Elbow of a six-axis arm, 1,200 a year. Datum: elbow axis along y, forearm level along x, z up.

- It turns between faces at y = ±57.5; the lower arm's bridge passes 111 from the axis.
- Both ends: 65×90×13 bearing, outer face at ±49, seal 75×100×7.
- Gear ring Ø70 seats at y = 23, sixteen M3 on Ø62; cup Ø52.
- Roll axis along x at z = 40. In front, a housing bolts to x = 50: M6 at y = ±28, z = −11.5 and 91.5. It enters as Ø86 to x = 47, Ø76 to 43, Ø68 to 35.5.
- Rear face x = −62: 30×42×7 bearing on the roll axis, three M4 on Ø51; motor 40 square, 88 long, at y = −8.5, z = −19.7, M4 at ±27.5 in y; Ø18 cable port at (−28.5, 21); guard, M4 at y = 31, z = 12.5 and 46; hood, M4 at y = ±38, z = −42 and 78.

Peak 96 N m.

Two axes cross here 40 mm apart, with a motor and cables beside them. One hollow A356 sand casting holds all the seats: a crosswise barrel for the elbow, and a square head above it for the roll axis.

The barrel is R55, which leaves over 4 mm round the Ø100 seal seats. A Ø82 relief behind each bearing keeps the casting off its inner ring. The head's upper back edge is 108 mm from the elbow axis, so it passes the lower arm's bridge at 111.

Walls are 5 mm, but the rear one is 9 mm and the front one 17 mm, for the seats and threads in them. The roll bores are cut from the front and the back. The front recess has 1 mm of room round the housing's Ø76 step, so only the Ø86 spigot centres it.

Cores shift, so two spaces are milled to size: a 42 × 44 mm window for the motor and a Ø32 way for the roll shaft. A notch over the window lets the motor's plugs and leads through.

CAD program (build123d, mm):

```python
"""Elbow casing."""

import math
from functools import cache
from typing import NamedTuple
from build123d import *

ELBOW_RISE = 40
SEAT, SMALL_SEAT = 0.02, 0.005  # off the seat of a large bearing (N7), and of a small one or the R input's (K6)
LEAD, STOCK, DRAFT, WALL = 0.5, 2, 1.2, 5  # lead-in chamfer; machining stock, draft and wall of the castings
PITCH = {2.5: 0.45, 3: 0.5, 4: 0.7, 5: 0.8, 6: 1, 8: 1.25, 10: 1, 12: 1}  # 10 and 12 are the fine threads of the user's fittings
CORE = {2.5: 2.05, 3: 2.5, 4: 3.3, 5: 4.2, 6: 5, 8: 6.8, 10: 9, 12: 11}
BARREL_HALF = 56
SEAL_Y = 49
CUP_Y = 51
RELIEF_D = 82  # behind a 65x90 bearing, so that the shoulder touches its outer ring only


class Joint(NamedTuple):
    """Seal track, bearing and hub flange of one side of the shoulder or elbow."""
    track: float
    seal: float
    bore: float
    outside: float
    width: float
    pcd: float
    flange: float


class Gearset(NamedTuple):
    """A cup-type strain-wave set: circular spline, flexspline cup and wave generator; the boss of the cup and the screws through it."""
    size: int
    ratio: int
    d: float
    pcd: float
    m: float
    flange: float
    cup: float
    length: float
    boss: float
    boss_pcd: float
    boss_m: float
    boss_screw: float
    boss_bore: float


SMALL = Joint(75, 100, 65, 90, 13, 84, 92)
U_SET = Gearset(20, 80, 70, 62, 3, 5, 52, 28, 32, 24, 5, 12, 16)


class Belt(NamedTuple):
    """An HTD belt and the teeth of its two pulleys."""
    pitch: int
    length: int
    width: int
    motor: int
    driven: int

    def radius(self, teeth):
        """A pulley's outside radius: the pitch line runs in the belt's cords."""
        return teeth * self.pitch / math.tau - {5: 0.57, 3: 0.38}[self.pitch]

    @property
    def centres(self):
        free = self.length - self.pitch * (self.motor + self.driven) / 2
        return (free + math.sqrt(free**2 - 2 * (self.pitch * (self.driven - self.motor) / math.pi) ** 2)) / 4


R_BELT = Belt(3, 219, 6, 25, 40)
ELBOW_R, HEAD_BACK, HEAD_FRONT, HEAD_CORNER = 55, -62, 50, 13
HEAD_ROWS = [(-64, -52, 88.5, 46), (-35, -52, 95, 46), (-6, -47, 94, 45), (23, -33, 97, 45), (52, -19, 101, 47)]
R_FLANGE_HALF = 46
R_FLANGE_H = 58
R_BOLT_Y = 28
R_BOLT_Z = 51.5
R_ROOM_X = 33
R_WALL_X = 35.5
R_WAY_D, R_WAY_X = 32, -27  # milled way for the roll shaft past the boss of the U spline
R_SPLINE_D = 62
R_SPIGOT_D = 86
R_BODY_D = 68
R_WEB_D, R_WEB_X = 76, 43  # a step on the roll housing's back thickens the web that carries the forearm
R_MOTOR_Y = -8.5
R_MOTOR_Z = ELBOW_RISE - math.sqrt(R_BELT.centres**2 - R_MOTOR_Y**2)
SMALL_SLOT = 27.5
CABLE_PORT = (-28.5, 21)
PORT_D = 18
R_NOTCH, R_NOTCH_AT = (39, 13, 4.5), (7, 23)  # over the R motor's window, for its plugs and leads
GUARD_ENDS = (-37.5, 16)
GUARD_BOLT = 31
SIDE_Y, SIDE_PAD, SIDE_PAD_ANGLE, SIDE_PAD_STEP, SIDE_BOSS = 48, (-8, 81), 20, 12, (-46, 86)  # pad and boss on the head's near side


def toward(way, x=0, y=0, z=0):
    """A place at (x, y, z) whose own z points that way."""
    return Plane((x, y, z), x_dir=(0, way[0], 0) if abs(way[0]) == 1 else (1, 0, 0), z_dir=way).location


def side(s, y=0, x=0, z=0):
    """A place on side s of a link, y from its middle, looking outward."""
    return toward((0, s, 0), x, s * y, z)


def front(x=0, y=0, z=0):
    return toward((1, 0, 0), x, y, z)


def rear(x=0, y=0, z=0):
    return toward((-1, 0, 0), x, y, z)


def up(z):
    return Pos(0, 0, z)


def polar(r, angle):
    return r * math.cos(math.radians(angle)), r * math.sin(math.radians(angle))


def ring(at, pcd, count, start=0):
    """Places evenly round a bolt circle."""
    return [at * Pos(*polar(pcd / 2, start + 360 * k / count)) for k in range(count)]


def corners(at, a, b):
    return [at * Pos(i * a, j * b) for i, j in ((1, 1), (-1, 1), (-1, -1), (1, -1))]


def outline(points):
    """A flat face through (x, y) or (x, y, corner radius)."""
    with BuildSketch() as s:
        Polygon(*[p[:2] for p in points], align=None)
        for p in points:
            if len(p) > 2:
                fillet(s.vertices().sort_by_distance((p[0], p[1], 0))[0], p[2])
    return s.sketch if s.face().normal_at().Z > 0 else Sketch([-s.face()])


def spun(points):
    """The solid of revolution about z through (radius, z)."""
    return Solid.revolve(Face(Wire.make_polygon([(r, 0, z) for r, z in points])), 360, Axis.Z)


def rod(at, d, z0, z1, d1=None):
    """A round or tapered plug along the z of a place."""
    return spun([(0, z0), (d / 2, z0), ((d1 or d) / 2, z1), (0, z1)]).moved(at)


def block(x0, x1, y0, y1, z0, z1):
    return Solid.make_box(abs(x1 - x0), abs(y1 - y0), abs(z1 - z0), Plane((min(x0, x1), min(y0, y1), min(z0, z1))))


def cut(*solids):
    add(list(solids), mode=Mode.SUBTRACT)


class Flat(NamedTuple):
    """A face or pocket milled down to a place: a rounded rectangle (w, h, r), or an outline. Open: the cutter runs out on all sides."""
    at: Location
    size: tuple
    height: float
    open: bool = False

    def sketch(self):
        return self.size() if callable(self.size) else rounded(*self.size)

    def solids(self):
        return [Solid.extrude(self.sketch().face(), (0, 0, self.height)).moved(self.at)]


class Bore(NamedTuple):
    """A stepped seat sunk from z = top: (diameter, down to z) or (diameter, down to z, FIT). Fits have a lead-in."""
    at: Location
    top: float
    steps: list

    def solids(self):
        points, z0 = [(0, self.top)], self.top
        for d, z1, *fit in self.steps:
            points += [(d / 2 + LEAD, z0), (d / 2, z0 - LEAD)] if fit else [(d / 2, z0)]
            points.append((d / 2, z0 := z1))
        return [spun(points + [(0, z0)]).moved(self.at)]


FIT = "fit"


class Holes(NamedTuple):
    """Drilled holes, each sunk along -z of its place; tapped to thread with m, reamed, or counterbored (diameter, depth)."""
    at: list
    d: float
    depth: float
    through: bool = False
    m: float = 0
    thread: float = 0
    ream: bool = False
    sink: tuple = ()
    above: float = 0
    point: float = 140

    def solids(self):
        wide, deep = self.sink or (self.m, self.thread)
        points = [(0, self.above)] + ([(wide / 2, self.above), (wide / 2, -deep)] if wide else [])
        if deep < self.depth:
            points += [(self.d / 2, -deep if wide else self.above), (self.d / 2, -self.depth)]
        hole = spun(points + [(0, -self.depth - (0 if self.through else self.d / 2 / math.tan(math.radians(self.point / 2))))])
        return [hole.moved(p) for p in self.at]


def tapped(at, m, engaged, above=0):
    """Blind threads for screws that go in so far."""
    thread = round(engaged + 1.6 * PITCH[m], 1)
    return Holes(at, CORE[m], round(thread + 1.7 * PITCH[m], 1), m=m, thread=thread, above=above)


def tapped_through(at, m, depth, above=0):
    return Holes(at, CORE[m], depth, True, m, depth, above=above)


def grease_ports(at, m, depth, above=1):
    """Passages whose mouths are tapped for a plug."""
    return Holes(at, CORE[m], depth, m=m, thread=m + 2.5, above=above, point=118)


def machine(features):
    for feature in features:
        cut(*feature.solids())


def rounded(w, h, r):
    with BuildSketch() as s:
        if 2 * r >= max(w, h):
            Circle(r)
        elif 2 * r >= min(w, h):
            SlotOverall(max(w, h), min(w, h), rotation=90 * (h > w))
        else:
            RectangleRounded(w, h, r)
    return s.sketch


def lean(length):
    """What the draft amounts to over a length."""
    return length * math.tan(math.radians(DRAFT))


def spline_screws(gears):
    return ring(side(1, CUP_Y - gears.length), gears.pcd, 16, 11.25)


def bearing_bore(at, joint, *more):
    """Seal seat and bearing seat in one end of a barrel."""
    seal = [(joint.seal, SEAL_Y, FIT)] * (joint.seal > joint.outside)
    return Bore(at, BARREL_HALF, [*seal, (joint.outside - SEAT, SEAL_Y - joint.width, FIT), *more])


def barrel(at, r):
    """A joint's barrel with stock on its ends and draft from the middle."""
    end, drop = BARREL_HALF + STOCK, lean(BARREL_HALF + STOCK) / 2
    return spun([(0, -end), (r - drop, -end), (r + drop, 0), (r - drop, end), (0, end)]).moved(at * side(1))


ROLL = up(ELBOW_RISE)
HOOD = rear(HEAD_BACK)
HOOD_SCREWS = [Pos(s * 38, z) * Rot(0, 0, 90 - s * (90 - a)) for s in (1, -1) for z, a in ((78, 30), (-42, -40))]
R_MOTOR = rear(HEAD_BACK, R_MOTOR_Y, R_MOTOR_Z)
GUARD = ROLL * HOOD
GUARD_SCREWS = [Pos(-GUARD_BOLT, y) for y in (GUARD_ENDS[0] + 10, GUARD_ENDS[1] - 10)]
R_RETAINERS = ring(GUARD, 51, 3)
R_BOLTS = corners(Pos(), R_BOLT_Y, R_BOLT_Z)
HEAD_PAD, HEAD_BOSS = side(-1, SIDE_Y, *SIDE_PAD) * Rot(0, 0, -SIDE_PAD_ANGLE), side(-1, SIDE_Y, *SIDE_BOSS)
U_INLET, U_VENT = (Rot(0, a, 0) * front(ELBOW_R, y) for a, y in ((85, 29), (67.5, 19.5)))


def slot_screws(at):
    return [at * Pos(s * SMALL_SLOT, 0) for s in (1, -1)]


def head(inset):
    """The casing's square head, lofted through drafted sections."""
    faces = []
    for x, z0, z1, half in HEAD_ROWS:
        w, lo, hi, r = half - inset, z0 + inset, z1 - inset, HEAD_CORNER - inset / 2
        faces.append(front(x) * outline([(0, lo), (w, lo + lean(w), r), (w, hi - lean(w), r), (0, hi), (-w, hi - lean(w), r), (-w, lo + lean(w), r)]))
    return Solid.make_loft([f.wire() for f in faces])


@cache
def elbow_skin():
    with BuildPart() as p:
        add(head(0))
        add(barrel(Pos(), ELBOW_R))
        for at, long, wide in ((HEAD_PAD, 2 * SIDE_PAD_STEP + 14, 14), (HEAD_BOSS, 11, 11)):
            extrude(at * up(-14) * rounded(long + 2, wide + 2, wide / 2 + 1), 14, taper=4)
    return p.part


@cache
def elbow_room():
    wall_y = CUP_Y - U_SET.length - 8.5
    with BuildPart() as p:
        add(head(WALL))
        add(block(HEAD_BACK + 9, R_ROOM_X, -60, 60, -60, 110), mode=Mode.INTERSECT)
        cut(rod(side(1), 2 * 41, wall_y, 33), rod(side(1), 2 * 51, 30, 70), rod(side(-1), 2 * 51, 32, 70))
        add(rod(side(1), 2 * (ELBOW_R - WALL), -32, wall_y) & block(-60, R_ROOM_X, -60, 60, -60, 60))
    return p.part


ELBOW_CUTS = [
    *[Flat(side(s, BARREL_HALF), (116, 116, 58), 4, True) for s in (1, -1)],
    bearing_bore(side(1), SMALL, (RELIEF_D, SEAL_Y - SMALL.width - 1.5), (U_SET.d + 2, CUP_Y - U_SET.length + 3), (U_SET.d, CUP_Y - U_SET.length, FIT),
                 (U_SET.cup + 2, CUP_Y - U_SET.length - 4.5)),
    bearing_bore(side(-1), SMALL, (RELIEF_D, 31)),
    Flat(front(HEAD_FRONT, 0, ELBOW_RISE - 2), (2 * R_FLANGE_HALF + 4, 2 * R_FLANGE_H + 12, 7), 7),
    Bore(ROLL * front(), HEAD_FRONT, [(R_SPIGOT_D, HEAD_FRONT - 3.5, FIT), (R_WEB_D + 2, R_WEB_X - 0.5), (R_BODY_D + 2, R_WALL_X - 0.5),
                                      (R_SPLINE_D + 1, R_ROOM_X - 1)]),
    Flat(ROLL * front(R_WAY_X), (R_WAY_D, R_WAY_D, R_WAY_D / 2), R_ROOM_X - R_WAY_X),  # room for the roll shaft, wherever the core has lain
    tapped([ROLL * front(HEAD_FRONT) * p for p in R_BOLTS], 6, 9),
    Flat(rear(HEAD_BACK, 0, 20), (100, 150, 5), 6, True),
    Bore(ROLL * rear(), -HEAD_BACK, [(42 - SMALL_SEAT, -HEAD_BACK - 7, FIT), (37, -HEAD_BACK - 10)]),
    Flat(R_MOTOR * up(-10), (42, 44, 4.5), 10),
    Flat(R_MOTOR * Pos(*R_NOTCH_AT, -10), R_NOTCH, 10),
    Bore(rear(0, *CABLE_PORT), -HEAD_BACK, [(PORT_D, -HEAD_BACK - 10)]),
    tapped_through([HOOD * p for p in HOOD_SCREWS] + [GUARD * p for p in GUARD_SCREWS] + slot_screws(R_MOTOR), 4, 10),
    tapped(R_RETAINERS, 4, 5),
]
ELBOW_DRILLED = [
    tapped(spline_screws(U_SET), U_SET.m, 5),
    # shallow threads on the near side and the barrel, which stay empty
    tapped([HEAD_PAD * Pos(k * SIDE_PAD_STEP, 0) for k in (-1, 0, 1)], 3, 3),
    tapped([Rot(0, 9, 0) * front(ELBOW_R, -52)], 3, 0.7, above=1),
    tapped_through([HEAD_BOSS], 4, 13),
    grease_ports([U_INLET], 6, ELBOW_R - U_SET.d / 2),
    grease_ports([U_VENT], 5, ELBOW_R - U_SET.cup / 2),
]


@cache
def make_elbow_casing():
    with BuildPart() as p:
        add(elbow_skin())
        cut(elbow_room())
        machine(ELBOW_CUTS + ELBOW_DRILLED)
    return p.part


result = make_elbow_casing()
```
